The body of our drone is two flat 3 mm aluminium plates, one above the other, with the folding arms hinged between them. Eight identical distance pieces hold the plates apart near their edges. Please design that piece.

The plates' inner faces must stand 24 mm apart, or the arm hinges bind or rattle. At each place both plates have a 3.2 mm hole, one exactly above the other. Either plate must come off while the other stays assembled. Thin liners and printed walls will be bored to suit your diameter; folded arms and cables pass close by, so keep it to 10 mm across.

An arm at full thrust pries the plates apart with 22 N m. Allow 900 N of pull on one piece, and 1.5 kN of squeeze from its fastening. It lives outdoors. Yearly need: 800.

Length is what matters here: 24 mm, the same on all eight pieces, with square ends. A lathe faces both ends true to the axis, so I turn the post from 6061 bar.

The 3.2 mm holes call for M3. I tap the post right through, so one operation serves both ends and each plate has its own screw. A 10 mm screw passes 3 mm of plate and holds in 7 mm of thread. Two of them use 14 of the 24 mm and can't meet.

At 7 mm diameter the section round the thread is π/4 × (7² − 3²) = 31 mm². The 1.5 kN squeeze gives 48 MPa and the 900 N pull 29 MPa, both far below the alloy's yield of about 275 MPa. So steel would only add weight. The outer edges have 0.3 mm chamfers, which keep burrs off the seating faces. Anodising protects it outdoors.

The model, in CadQuery:

```python
"""Hub post."""

import cadquery as cq

TUBE = 22
LINER_T = 1
HUB_GAP = TUBE + 2 * LINER_T
HUB_POST_D = 7


def sleeve(outside, bore, z0, z1, lead=0.3):
    """A plain round piece with both outer edges chamfered."""
    return (
        cq.Workplane("XY", origin=(0, 0, z0))
        .circle(outside / 2)
        .extrude(z1 - z0)
        .edges()
        .chamfer(lead)
        .faces(">Z")
        .workplane()
        .hole(bore)
    )


d = HUB_POST_D
length = HUB_GAP

result = sleeve(d, 3, 0, length)
```
